When our robot docks, two small contacts tell the charger that it is there. Each needs a strip that a spring brush can slide onto. Only a small signal current flows, but it must flow every time.

Datum is the centre of one contact on the face of its insulating block. The block has two 4.5 mm holes, 12 mm either side, for M4 screws; a nut behind one of them also holds the lead's ring terminal. The second contact's centre is 20 mm above. Live charging plates begin 36 mm to each side. The panel round the opening stands 1.5 mm in front of the block's face, and the brush must reach the contact without touching the panel. The air is dusty. 600 a year.

A small signal current can't burn through tarnish, so the surface matters more than the section. I saw the strip from copper flat bar and plate it with 5 µm of nickel. Tumbling first takes off the burrs that would catch the brush.

It is 40 mm long and 12 mm wide. That leaves 8 mm to the other contact and 16 mm to the charging plates. At 3 mm thick it stands 1.5 mm proud of the panel, so the brush meets it first.

Two countersunk M4 screws keep the face flat for the brush. Their countersinks are 2.2 mm deep, which the 3 mm strip just allows. One of the screws carries the current through the block to the terminal, so no solder joint is needed.

The model, in build123d:

```python
"""Pilot contact. The charger's pilot loop closes through the two; one screw of each carries its lead's lug."""

from build123d import *

DOCK_PAD = (80, 40, 3)
PILOT_PAD = (40, 12, DOCK_PAD[2])
PILOT_PAD_HOLES = [(-12, 0), (12, 0)]
CLEAR = {3: 3.4, 4: 4.5, 5: 5.5, 6: 6.6, 8: 9, 10: 11}
SUNK = 2.24  # ISO 10642: the head is so many diameters across
ON = (Align.CENTER, Align.CENTER, Align.MIN)
UNDER = (Align.CENTER, Align.CENTER, Align.MAX)


def up(points, z=0):
    return [Pos(x, y, z) for x, y in points]


def bore(places, d, depth, lead_in=0):
    """Round holes under the places, with a chamfer at the mouth if asked."""
    with Locations(*places):
        Cylinder(d / 2, depth, align=UNDER, mode=Mode.SUBTRACT)
        if lead_in:
            Cone(d / 2, d / 2 + lead_in, lead_in, align=UNDER, mode=Mode.SUBTRACT)


def countersunk(places, m, depth):
    bore(places, CLEAR[m], depth, (SUNK * m - CLEAR[m]) / 2)


with BuildPart() as part:
    Box(*PILOT_PAD, align=ON)
    countersunk(up(PILOT_PAD_HOLES, PILOT_PAD[2]), 4, PILOT_PAD[2])

result = part.part
```
